- Closes the axle side of a wheel motor and carries the wheel on its bearing. It turns; the axle stands still.
- Datum: wheel axis, z = 0 in the tyre's mid-plane.
- Steel rotor ring: bore 152 JS7 with a lead-in 0.7 mm long, end face at z = 31, five M4 threads on a 160 mm circle.
- Bearing 35 x 55 x 10, inner face at z = 25. Outside it, a shaft seal 35 x 50 x 7 on the same 35 mm journal.
- O-ring 149 x 1.5 against the ring's bore.
- The chassis washer, 44 mm across, sits at z = 45.5 and must not rub.
- Fixed leads and joints behind the cover reach z = 35 between radii 45 and 67 mm.
- Loads in skid turns: 4.4 kN across the bearing when the robot turns one way; the other way, 3 kN together with 1,050 N along the axle, which presses the cover's bearing seat away from the motor.
- Hosed down; the cover reaches 70 °C.
- Yearly: 3,000.

Stiffness between bearing and ring matters most. The cover is a dished wall with twelve ribs from the bearing boss outward, die-cast in A380. Fits and faces are turned afterwards.

The spigot is 152.035 mm, which makes it tight in the ring at 20 °C, so that it takes the radial load and not the screws. Its O-ring groove lies toward the tip and leaves 2 mm of contact at the root: 4,400/(152 × 2) = 14 MPa.

The bearing seat is 54.96 mm. Aluminium outgrows steel by about 55 × 0.00001 × 50 = 0.028 mm at 70 °C, so 0.012 mm of the nominal press is left, and retaining compound helps. A solid step at z = 35 takes the axial force.

The seal sits in the next bore, behind a 37 mm hole for the axle. The outer face, at z = 44.5, stays 1 mm short of the washer. The ribs' free edge rises to z = 37.5, about 2 mm clear of the leads. The screw heads sit in 8 mm pockets.

The part in FreeCAD (millimetres):

```python
"""Axle cover."""

import math
import FreeCAD as App
import Part
from FreeCAD import Vector

RING_ID = 152
RING_W = 62
COVER_D = 178
COVER_FACE = 44.5
COVER_FLAT_R = 68
COVER_EDGE_Z = 34.3
COVER_WALL = 3.5
JOINT_Z = RING_W / 2
INNER_FACE = COVER_FACE - COVER_WALL
SPIGOT_D, SPIGOT_L, SPIGOT_IN_R = RING_ID + 0.035, 5.5, 73  # 0.003 to 0.068 tight, as H7/p6: the cover has no play in the ring
GROOVE_D, GROOVE_W, GROOVE_FROM = 149.7, 2, 2.7  # the land that carries the wheel lies at the spigot's root
RIBS, RIB_T = 12, 3.5
FRONT_RIB = [(30.5, 29.5), (42, 37.5, 20), (65, 37.5, 10), (74, 34.8)]
SCREWS = 5
SCREW_CIRCLE = 160
SCREW_SEAT = 35
SCREW_HOLE_D, POCKET_D, POCKET_R = 4.5, 8, 0.5
STOCK = 0.5  # on the castings' machined faces
DRAFT_IN, DRAFT_OUT, ROOT_R = 2.7, 2, 0.8
CHAMFER = 0.5
FRONT_BEARING = (35, 55, 10)
FRONT_BEARING_Z = 25
SEAL = (35, 50, 7)
SEAL_FLOOR = 42.5
AXLE_HOLE_D = 37
BOSS_WALL = 4
SEAT_PRESS = 0.04  # the outer rings turn, in aluminium: 0.012 of this is left with the covers at 70 C
FRONT_SEAT_D = FRONT_BEARING[1] - SEAT_PRESS


def tan(degrees):
    return math.tan(math.radians(degrees))


def section(points):
    """A closed outline; a third number rounds that corner."""
    corners = [Vector(p[0], 0, p[1]) for p in points]
    nodes = []
    for i, corner in enumerate(corners):
        if len(points[i]) == 3:
            radius = points[i][2]
            back = (corners[i - 1] - corner).normalize()
            ahead = (corners[(i + 1) % len(corners)] - corner).normalize()
            half = back.getAngle(ahead) / 2
            setback = radius / math.tan(half)
            inward = (back + ahead).normalize()
            nodes.append((corner + back * setback,
                          corner + inward * (radius / math.sin(half) - radius),
                          corner + ahead * setback))
        else:
            nodes.append((corner,))
    edges = []
    for i, node in enumerate(nodes):
        if len(node) == 3:
            edges.append(Part.Arc(*node).toShape())
        edges.append(Part.LineSegment(node[-1], nodes[(i + 1) % len(nodes)][0]).toShape())
    return Part.Face(Part.Wire(edges))


def ring_section(bore, outside, z0, z1):
    return section([(bore / 2, z0), (outside / 2, z0), (outside / 2, z1), (bore / 2, z1)])


def revolve(face):
    return face.revolve(Vector(0, 0, 0), Vector(0, 0, 1), 360)


def polar(shape, count):
    """Copies evenly spaced around Z, the first half a step from where the shape stands."""
    return [shape.rotated(Vector(0, 0, 0), Vector(0, 0, 1), (i + 0.5) * 360 / count) for i in range(count)]


PARTING_Z = JOINT_Z - STOCK
SPIGOT_Z = JOINT_Z - SPIGOT_L
CONE = (COVER_FACE - COVER_EDGE_Z) / (COVER_D / 2 - COVER_FLAT_R)


def cover_casting(seat_d, boss_z, rib, middle):
    """Dished wall, flange, spigot, bearing boss and ribs as they leave the die; middle runs from the boss's mouth up to the face."""
    tip, boss = SPIGOT_Z - STOCK, seat_d / 2 + BOSS_WALL
    knee = COVER_FLAT_R - 0.8
    root = SPIGOT_IN_R - 0.65

    # one rib along +X, thinner towards its free edge
    top, bottom = INNER_FACE + 1, boss_z + 1
    wide = (RIB_T + 0.2) / 2
    narrow = wide - (top - bottom) * tan(DRAFT_IN)
    blade = Part.Face(Part.makePolygon([
        Vector(0, -wide, top), Vector(0, wide, top), Vector(0, narrow, bottom),
        Vector(0, -narrow, bottom), Vector(0, -wide, top)])).extrude(Vector(RING_ID / 2, 0, 0))
    envelope = revolve(section([*rib, (rib[-1][0], INNER_FACE - 2), (knee, INNER_FACE + 1), (rib[0][0], INNER_FACE + 1)]))
    # half a turn keeps the envelope's seam off the rib
    envelope = envelope.rotated(Vector(0, 0, 0), Vector(0, 0, 1), 180)
    ribs = polar(blade.common(envelope).Solids[0], RIBS)

    dish = revolve(section([
        (COVER_FLAT_R, COVER_FACE, 9), (COVER_D / 2 - (COVER_EDGE_Z - PARTING_Z) * tan(DRAFT_OUT), COVER_EDGE_Z, 0.8), (COVER_D / 2, PARTING_Z),
        (RING_ID / 2 + STOCK + SPIGOT_L * tan(DRAFT_IN), PARTING_Z, 0.8), (RING_ID / 2 + STOCK, tip), (SPIGOT_IN_R, tip),
        (root, INNER_FACE - (root - knee) * CONE, 2), (knee, INNER_FACE, 5.5),
        (boss + (INNER_FACE - boss_z) * tan(DRAFT_OUT), INNER_FACE, 2), (boss, boss_z - STOCK), *middle]))
    casting = dish.multiFuse(ribs).Solids[0]

    # the ribs' roots lie on the skin of the dish and on that of a rib
    skins = [dish.Shells[0], Part.Compound([r.Shells[0] for r in ribs])]
    roots = []
    for e in casting.Edges:
        point = Part.Vertex(e.valueAt((e.FirstParameter + e.LastParameter) / 2))
        if all(point.distToShape(skin)[0] < 1e-3 for skin in skins):
            roots.append(e)
    casting = casting.makeFillet(ROOT_R, roots)

    pocket = revolve(section([
        (0, SCREW_SEAT), (POCKET_D / 2, SCREW_SEAT, POCKET_R),
        (POCKET_D / 2 + (COVER_FACE - SCREW_SEAT) * tan(DRAFT_IN), COVER_FACE), (0, COVER_FACE)]))
    return casting.cut(polar(pocket.translated(Vector(SCREW_CIRCLE / 2, 0, 0)), SCREWS))


def cored(d, z0, z1):
    """A cast bore from its mouth z0 to its floor z1, with stock and draft."""
    return [(d / 2 - STOCK + 0.2, z0 - STOCK), (d / 2 - STOCK + 0.2 - (z1 - z0) * tan(DRAFT_IN), z1 - STOCK, 0.8)]


FRONT_FLOOR_Z = FRONT_BEARING_Z + FRONT_BEARING[2]
GROOVE_Z = JOINT_Z - GROOVE_FROM
SPIGOT = [(SPIGOT_D / 2 - 0.3, SPIGOT_Z), (SPIGOT_D / 2, SPIGOT_Z + 0.4), (SPIGOT_D / 2, JOINT_Z), (COVER_D / 2 + 1, JOINT_Z)]
FRONT_BORE = [(FRONT_SEAT_D / 2 + CHAMFER, FRONT_BEARING_Z), (FRONT_SEAT_D / 2, FRONT_BEARING_Z + 2 * CHAMFER), (FRONT_SEAT_D / 2, FRONT_FLOOR_Z),
              (SEAL[1] / 2 + 0.3, FRONT_FLOOR_Z), (SEAL[1] / 2, FRONT_FLOOR_Z + 0.8), (SEAL[1] / 2, SEAL_FLOOR), (AXLE_HOLE_D / 2, SEAL_FLOOR), (AXLE_HOLE_D / 2, COVER_FACE + 1)]


casting = cover_casting(FRONT_SEAT_D, FRONT_BEARING_Z, FRONT_RIB, [
    *cored(FRONT_SEAT_D, FRONT_BEARING_Z, FRONT_FLOOR_Z), *cored(SEAL[1], FRONT_FLOOR_Z, SEAL_FLOOR),
    (AXLE_HOLE_D / 2 - STOCK, SEAL_FLOOR - STOCK), (AXLE_HOLE_D / 2 - STOCK - 0.2, COVER_FACE)])
bore = FRONT_BORE

cover = casting.cut(revolve(section([(SPIGOT_IN_R - 1, SPIGOT_Z), *SPIGOT, (SPIGOT[-1][0], 0), (SPIGOT_IN_R - 1, 0)])))
cover = cover.cut(revolve(ring_section(GROOVE_D, COVER_D, GROOVE_Z - GROOVE_W, GROOVE_Z)))
mouth = bore[0][0] + BOSS_WALL + 1
cover = cover.cut(revolve(section([(0, 0), (mouth, 0), (mouth, bore[0][1]), *bore, (0, bore[-1][1])])))
hole = Part.makeCylinder(SCREW_HOLE_D / 2, COVER_FACE, Vector(SCREW_CIRCLE / 2, 0, 0))
cover = cover.cut(polar(hole, SCREWS))

result = cover
Part.show(result)
```
